On the right of a block launcher we want a light arm that fends off a foam block swinging in askew. One a year.

Datum: midway between two M3 threads in the rear face of an aluminium crossbeam. They are 5 mm above and 5 mm below it.
- The beam is 10 mm thick and 24 mm high, centred on the datum, and ends 9 mm to the right.
- A square post stands against the same face, its nearest side 15.5 mm to the left.
- The arm should reach at least 100 mm to the right and stay behind the beam's rear face.

The worst case is the whole weight of a 1 kg block leaning on the tip from the front, 10 N. The arm must not cut or mark foam.

Foam asks for a smooth, slippery edge and the load is small, so I cut the arm from 5 mm acetal sheet by laser and drill the two 3.4 mm screw holes afterwards. It stays flat: the beam's rear face already puts it in the right plane.

The foot is 18 mm wide and stops 6.5 mm short of the post. From it the arm slopes downwards and ends about 117 mm to the right of the datum, with rounded corners. Rounding in outline alone would leave the edges of the front face square, and these could score the foam. So they are rounded to 1 mm as well, all the way round, with a file and then fine abrasive paper.

At the root the arm is about 23 mm wide. 10 N at 106 mm makes 1.06 N m, and 23 x 5² / 6 = 96 mm³, so the stress is 11 MPa. Acetal carries several times that, and it springs back after a knock where a thin aluminium strip could stay bent.

The model, in CadQuery:

```python
"""Guide strip. Its origin lies on the strip's rear face, 5 mm behind the datum; x points right, y up and z forward to the beam."""

import cadquery as cq

CLEARANCE = {3: 3.4, 4: 4.5, 5: 5.5, 6: 6.6, 8: 9}
STRIP_T = 5
STRIP_SCREWS = [(0, y) for y in (-5, 5)]

strip = (
    cq.Workplane("XY")
    .polyline([(-9, -11), (9, -11), (9, 6), (112, -35), (117, -8), (-9, 37)])
    .close()
    .extrude(STRIP_T)
    .edges("|Z")
    .fillet(2)
    .faces(">Z")
    .edges()
    .fillet(1)  # the front face's edges, which meet the foam
    .faces(">Z")
    .workplane(origin=(0, 0, 0))
    .pushPoints(STRIP_SCREWS)
    .hole(CLEARANCE[3])
)

result = strip
```
